- Cross rail of a 19-inch card cage. At the front it takes the plug-ins' panel screws, at the back the backplane's or sockets'.
- Datum: the row of screws on its outer face.
- Screws are M2.5. Panels are any whole number of 5.08 mm pitches wide, 84 in all, with screws midway between pitch lines.
- Side plates stand 428 mm apart. An M4 screw through each enters the rail's end, 13 mm behind the face.
- Plastic card guides sit 5.25 mm from the row, on the cards' side. Their pegs, 2 mm thick and 3 mm long, stand 24 mm behind the face on odd pitch lines.
- In two-tier cages another such rail lies back to back, with its row 10.85 mm away.
- Load: pushing a card home, up to 150 N (estimate), at most half on one rail.
- Fan-blown air, up to 15 K above 22 °C.
- 16 per machine, 640 a year.

One section has to hold panels, backplane, guides and side plates. It is constant along the rail, and 640 × 0.428 m = 274 m a year carries an extrusion die. The 6063-T6 bar is sawn to 428 mm, drilled and tapped.

- Height is 10.5 mm. Two rails back to back have 10.85 mm between rows, so 0.35 mm stays free.
- The body is 18 mm deep, with a port for the M4 end screws.
- A ledge 2 mm thick reaches back to 30 mm. The guides sit on it, and holes on all 42 odd pitch lines take their pegs.
- 84 M2.5 threads, one for each pitch, let a panel of any width find its screws. They are 7 mm deep, and their drill stops about 3 mm short of the port.

A card pushed in at mid-span puts up to 75 N on a rail: 75 × 428 / 4 = 8,000 N mm. Counting only the 7.2 mm of height beside the port, the stress is 8,000 / (7.2 × 18² / 6) = 21 MPa.

The model, in CadQuery:

```python
"""Cage rail. Lower front rail, about its screw row; turned, it serves above and behind."""

import cadquery as cq

CORE = {2: 1.6, 2.5: 2.05, 3: 2.5, 4: 3.3, 5: 4.2, 6: 5, 8: 6.8, 10: 8.5, 12: 10.2, 16: 14}  # tapping drills
PITCH = {2: 0.4, 2.5: 0.45, 3: 0.5, 4: 0.7, 5: 0.8, 6: 1, 8: 1.25, 10: 1.5, 12: 1.75, 16: 2}
HP = 5.08
CAGE_HP = 84
CAGE_W = 428
RAIL_H, RAIL_BODY, RAIL_D, RAIL_LEDGE, RAIL_PORT_Y, RAIL_PEG_Y, PEG_D = 10.5, 18, 30, 2, 13, 24, 2
RAIL_TAP = 12
PITCH_TAP = 7


def tap_blind(body, d, depth, plane, count):
    """A row of threads, each with its tapping drill three pitches deeper."""
    for size, deep in ((d, depth), (CORE[d], depth + 3 * PITCH[d])):
        body = body.copyWorkplane(plane).rarray(HP, 1, count, 1).hole(size, deep)
    return body


def cage_rail_section():
    return (
        cq.Workplane("YZ")
        .polyline([
            (0, -RAIL_H / 2),
            (RAIL_BODY, -RAIL_H / 2),
            (RAIL_BODY, RAIL_H / 2 - RAIL_LEDGE),
            (RAIL_D, RAIL_H / 2 - RAIL_LEDGE),
            (RAIL_D, RAIL_H / 2),
            (0, RAIL_H / 2),
        ])
        .close()
        .moveTo(RAIL_PORT_Y, 0)
        .circle(CORE[4] / 2)
    )


rail = cage_rail_section().extrude(CAGE_W / 2, both=True)
for end, plane in ((-1, "ZY"), (1, "YZ")):
    face = cq.Workplane(plane, origin=(end * CAGE_W / 2, RAIL_PORT_Y, 0))
    rail = rail.copyWorkplane(face).hole(4, RAIL_TAP)
rail = (
    rail.copyWorkplane(cq.Workplane("XY", origin=(0, RAIL_PEG_Y, RAIL_H / 2)))
    .rarray(2 * HP, 1, CAGE_HP // 2, 1)
    .hole(PEG_D, RAIL_LEDGE)
)
rail = tap_blind(rail, 2.5, PITCH_TAP, cq.Workplane("XZ"), CAGE_HP)

result = rail
```
